- Purpose: holds the inner ring of a taper bearing on a robot's elbow spindle, and so keeps the joint's preload.
- Datum: the spindle's end face, ø19.98, with four M2.5 threads on a 15 circle. Its ø10 bore has a 0.5 mm chamfer.
- A shim ring, 20 × 28 × 0.5, lies on the bearing and ends level with the datum.
- A drive shaft of ø9.96 passes through the middle.
- The pulley's key, 3 mm wide, stands 1.2 mm out of that shaft from 3.75 mm outside the datum, midway between two of the threads. It is laid in once the retainer is on.
- A belt pulley turns along with the spindle from 6.75 mm outside the datum; nothing may touch it.
- Load: allow 1,500 N along the axis, for preload and tilt.
- Runs indoors with the joint, up to 78°/s.
- Yearly need: 200.

A plain disc does this job: it bears on the shim and the spindle's end at once, so the screws pull it up solid and the shim alone sets the preload.

I make it ø28, the shim's own diameter, to press on nearly its full width. The bore is 10.2 mm, which clears the shaft. At 3 mm thick, with M2.5 cap heads 2.5 mm high on top, it takes 5.5 of the 6.75 mm in front of the pulley. The disc ends 0.75 mm short of the key, which lies between two heads.

The shim presses about 12 mm from the axis, outside the screws at 7.5 mm, so the disc pries on the inner edge of the spindle's face, at 5.5 mm. The 1,500 N thus grows to at most 1,500 × 6.5 / 2 = 4,900 N on the screws. That is 1,220 N a screw, or about 360 MPa in an M2.5 thread, under 60% of the yield of even an 8.8 screw. The disc bends at the screw circle with 1,500 × 4.5 = 6,750 N mm, about 130 MPa between the holes, where 6061-T6 yields at 240. The disc is turned from 6061-T6 bar with both faces parallel, and four 2.9 mm holes are drilled. The rim's edges are broken 0.3 mm.

The model, in CadQuery:

```python
"""J3 retainer, about the x axis. The spindle's end face, the datum, lies at x = -50.25, and the pulley toward -x."""

import cadquery as cq

SHIM = 0.5  # DIN 988 packs of 0.2 to 0.8 set the preload of J1 to J5, so that their screws clamp solid
CLEARANCE = {2: 2.4, 2.2: 2.6, 2.5: 2.9, 2.9: 3.4, 3: 3.4, 4: 4.5, 5: 5.5, 6: 6.6}
J3_BEARING_W = 15.25  # 30204
J3_THRUST_W = 4  # AXK3552
J4_HOUSING_W = 45
J3_FLANGE_X = -J4_HOUSING_W / 2 - 5
J3_CUP_X = (-50, J3_FLANGE_X - J3_THRUST_W)
J3_CUP_BACK = J3_CUP_X[1] - 3
J3_CONE_BACK = J3_CUP_BACK - J3_BEARING_W
J3_SPINDLE_END = J3_CONE_BACK - SHIM
RETAINER_T = 3
RETAINER_D = 28
J3_SHAFT_D = 10

retainer = (
    cq.Workplane("YZ", origin=(J3_SPINDLE_END - RETAINER_T, 0, 0))
    .circle(RETAINER_D / 2)
    .extrude(RETAINER_T)
    .edges("%CIRCLE")
    .chamfer(0.3)
    .faces(">X")
    .workplane()
    .hole(J3_SHAFT_D + 0.2)
    .faces(">X")
    .workplane()
    .polarArray(15 / 2, 45, 360, 4)
    .hole(CLEARANCE[2.5])
)

result = retainer
```
